Whatever gets past a cream pump's shaft seal collects in a plastic spacer above the motor. Lead it out under the cabinet, where staff will see it.

Datum: pump axis, top of the deck on which the spacer stands. The spacer is 64 mm across. Its outlet is a level radial socket at height 8, 7.9 mm in bore, from radius 20 outwards. Spacer and pipe are lowered together from above. The pipe goes down through a 16 mm hole in the 2 mm deck, centred at radius 53, and then through a grommet of 8 mm bore at radius 56 in the base, whose underside is at −234. A motor 90 mm across hangs from the deck's underside. It sees milk, water and disinfectant, without pressure. Make it for 1,500 machines a year.

The pipe must hold in its socket without glue, miss the motor and resist disinfectant. I use stainless 304 tube, 8 × 1 mm, with one bend.

The end is 0.1 mm larger than the socket and is pressed in 12 mm deep, so spacer and pipe go in as one piece.

The bend has a 20 mm radius, two and a half diameters, so the tube stays round. It starts 4 mm outside the spacer and brings the pipe down at radius 56, in line with the grommet. At the deck the pipe is still curving, and there its inner side is 2.5 mm from the motor's top edge, measured on the slant. Further down the gap grows to 7 mm.

The lower end is at −238, 4 mm below the base, so a leak drips onto the counter and not into the cabinet.

The part in CadQuery (millimetres):

```python
"""Leak pipe."""

import cadquery as cq

PANEL = 1
FOOT_L = 24
FOOT_H = FOOT_L + PANEL
DECK_H = 234
DRAIN_D = 8
DRAIN_WALL = 1
DRAIN_END = FOOT_H - 4
LEAK_Z = 8
LEAK_R = (20, 56)
LEAK_BEND = 20
DECK_Z = FOOT_H + DECK_H

path = (
    cq.Workplane("XZ")
    .moveTo(LEAK_R[0], LEAK_Z)
    .lineTo(LEAK_R[1] - LEAK_BEND, LEAK_Z)
    .tangentArcPoint((LEAK_R[1], LEAK_Z - LEAK_BEND), relative=False)
    .lineTo(LEAK_R[1], DRAIN_END - DECK_Z)
)

result = (
    cq.Workplane("YZ", origin=(LEAK_R[0], 0, LEAK_Z))
    .circle(DRAIN_D / 2)
    .circle(DRAIN_D / 2 - DRAIN_WALL)
    .sweep(path)
)
```
